Two lithium cells, each 58 x 11 x 6 mm, up to 23 mm wide together and 15.5 g in all, hang lengthwise under a small quadcopter and are swapped by hand after every flight. What holds them carries them on two glued foam pads, 1 mm thick, and fits below the drive board, whose underside with 0.3 mm solder tails is 2.7 mm above the cells and warms up in use. From the board's centre, M2 screws run up through it at (±8, ±8) mm. With the cells off, a USB plug of 10.6 x 8.5 mm must pass upward centred on y = 14.2, motor plugs must drop out beyond |x| = 11.8 for |y| below 5.1, and 2.4 mm screw heads at (±11.7, ±11.7) must be reachable. The craft lands on its cells and falls 1.5 m. 10,000 a year.

Landings push the cells upwards, and the board above must not take that. The tray is a 1 mm plate, 23.5 x 21 mm, with four bosses round the screws that hold it 0.7 mm off the board and pass the load into the screw stack. Glass-filled nylon keeps so thin a moulding stiff beside a warm board.

Cells vary in size, so elastic rings hold them, on four hooked arms 3.1 mm wide. Eight ring legs of 2.8 N clamp with 22 N, and each arm carries 5.6 N only 0.77 mm beyond the edge: 4.3 N mm over 0.52 mm³, or 8 MPa. Stops 23.2 mm apart keep the cells from sliding sideways.

The screw heads sink into countersinks, so no screw points at a cell. A 12.4 x 10.6 mm window cools the board, and an 11 mm notch admits the USB plug. The notch leaves six of the board's solder tails bare, at y = 9.9; they end 2.4 mm above the cells, and only 1.4 mm when a landing squeezes the pads flat. The corners clear the neighbouring screw heads by only 0.02 mm, less than the play in the screw holes, so a head may catch; this is to be tested.

CAD program (CadQuery, mm):

```python
"""Battery tray; z = 0 is its lower face, which takes the cells' foam pads. Stands off the drive board on four bosses, covers its motor and battery joints
but not the six over the USB notch, and leads a landing from the cells into the stack's spacers."""

import cadquery as cq

CORNERS = [(-1, -1), (1, -1), (1, 1), (-1, 1)]  # front right, front left, rear left, rear right
DRAFT = 2
STACK_PITCH, M2_CLEAR = 16, 2.2
STACK = [(sx * STACK_PITCH / 2, sy * STACK_PITCH / 2) for sx, sy in CORNERS]
TRAY_W, TRAY_L, TRAY_T, TRAY_GAP, TRAY_R, TRAY_VENT, TRAY_BOSS_D, COUNTERSINK = 23.5, 21, 1, 0.7, 1, (12.4, 10.6), 3.8, 3.9
USB_NOTCH_W, USB_NOTCH_Y, GUARD_W, GUARD_Y = 11, 9.7, 19, 11.8
HOOK_Y, HOOK_W, HOOK_H, LIP_T, STOP_X, STOP_H = 6.85, 3.1, 1.4, 0.9, 11.6, 1.6
BAND_D = 1.5
BAND_X = (TRAY_W + BAND_D) / 2 + 0.02


def hook_rows(width, pitch=1, count=1):
    return (
        cq.Sketch()
        .rarray(pitch, 2 * HOOK_Y, count, 2)
        .rect(width, HOOK_W)
        .reset()
        .vertices()
        .fillet(0.3)
        .reset()
    )


tip = BAND_X + BAND_D / 2 + 0.05 + LIP_T
tray = (
    cq.Workplane("XY")
    .rect(TRAY_W, TRAY_L)
    .extrude(TRAY_T)
    .moveTo(0, GUARD_Y / 2)
    .rect(GUARD_W, GUARD_Y)
    .extrude(TRAY_T)
    .moveTo(0, USB_NOTCH_Y + TRAY_L / 2)
    .rect(USB_NOTCH_W, TRAY_L)
    .cutBlind(TRAY_T)
    .moveTo(0, 0)
    .rect(*TRAY_VENT)
    .cutBlind(TRAY_T)
    .edges("|Z")
    .fillet(TRAY_R / 2)
)
hooks = cq.Workplane("XY").placeSketch(hook_rows(2 * tip)).extrude(TRAY_T)
# the hooks' tips
tips = (
    cq.Workplane("XY", origin=(0, 0, TRAY_T))
    .placeSketch(hook_rows(LIP_T, 2 * tip - LIP_T, 2))
    .extrude(HOOK_H, taper=DRAFT / 2)
)
# side stops for the cells
stops = (
    cq.Workplane("XY")
    .placeSketch(hook_rows(LIP_T, 2 * STOP_X + LIP_T, 2))
    .extrude(-STOP_H, taper=DRAFT / 2)
)
bosses = cq.Workplane("XY").pushPoints(STACK).circle(TRAY_BOSS_D / 2).extrude(TRAY_T + TRAY_GAP)

result = (
    tray.union(hooks)
    .union(tips)
    .union(stops)
    .union(bosses)
    .copyWorkplane(cq.Workplane("YX"))
    .pushPoints(STACK)
    .cskHole(M2_CLEAR, COUNTERSINK, 90)
)
```
